The moving wall of a small air reservoir stands upright and swings on a vertical 2.95 mm post, 8° inward as it empties and 1° outward when overfull. Measured from the centre of its inner face, a leather wall is cemented round a rim 32 mm across and 2 mm wide; the post's axis is 20 mm to the right, seen from outside, and 4.5 mm outward, between a shoulder 2.5 mm below the centre line and a screw head 2.6 mm above it. A coil spring, 3.5 mm across, pushes outward with 1.1 N at 30 mm on the same side, to hold 0.7 kPa. A fixed 2 mm pin, 8 mm below the centre, must reach a leather flap on the inner face, and the pin's post outside ends 5.5 mm below the centre. Twelve a year.

The board is a lever: the spring pushes 10 mm beyond the hinge and the air 20 mm before it. So 1.1 N balances 0.55 N on 804 mm², which is 0.7 kPa. As the hinge is upright, the board's own weight doesn't add to that, and I can use brass.

It is milled in one piece from plate, on both sides. A disc 32 mm across and 2 mm thick gives the leather its whole rim. A bar 5 x 5 mm on its outer face runs from 10 mm past the centre out to 32.5 mm on the hinge side. Its 5 mm width fits between shoulder and screw head with 0.1 mm of play, and clears the pin's post by 3 mm. The hinge hole is reamed 3 mm.

A 4 mm pocket, 1 mm deep, keeps the spring in place. The 4 mm port lets the pin through with 1 mm all round.

The model, in CadQuery:

```python
"""Reservoir board. The origin is the centre of its inner face; x points away from the hinge, y down and z outward."""

import cadquery as cq

STUD_D = 3
BELLOWS_D = 32
BOARD_T = 2
BAR_T = 5
BAR_W = 5
HINGE_X = -20
PRESS_X = -30
PORT_D = 4
PORT_Y = -8
BAR_MID = BOARD_T + BAR_T / 2

PRESS_D = 3.5
start = PRESS_X - 2.5
end = 10
port = -PORT_Y

disc = (
    cq.Workplane("XY")
    .circle(BELLOWS_D / 2)
    .moveTo(0, port)
    .circle(PORT_D / 2)
    .extrude(BOARD_T)
)
bar = (
    cq.Workplane("XY", origin=((start + end) / 2, 0, BOARD_T))
    .rect(end - start, BAR_W)
    .extrude(BAR_T)
)
pin = (
    cq.Workplane("XZ")
    .moveTo(HINGE_X, BAR_MID)
    .circle(STUD_D / 2)
    .extrude(BAR_W / 2, both=True)
)
seat = (
    cq.Workplane("XY", origin=(PRESS_X, 0, BOARD_T))
    .circle((PRESS_D + 0.5) / 2)
    .extrude(1)
)

result = disc.union(bar).cut(pin).cut(seat)
```
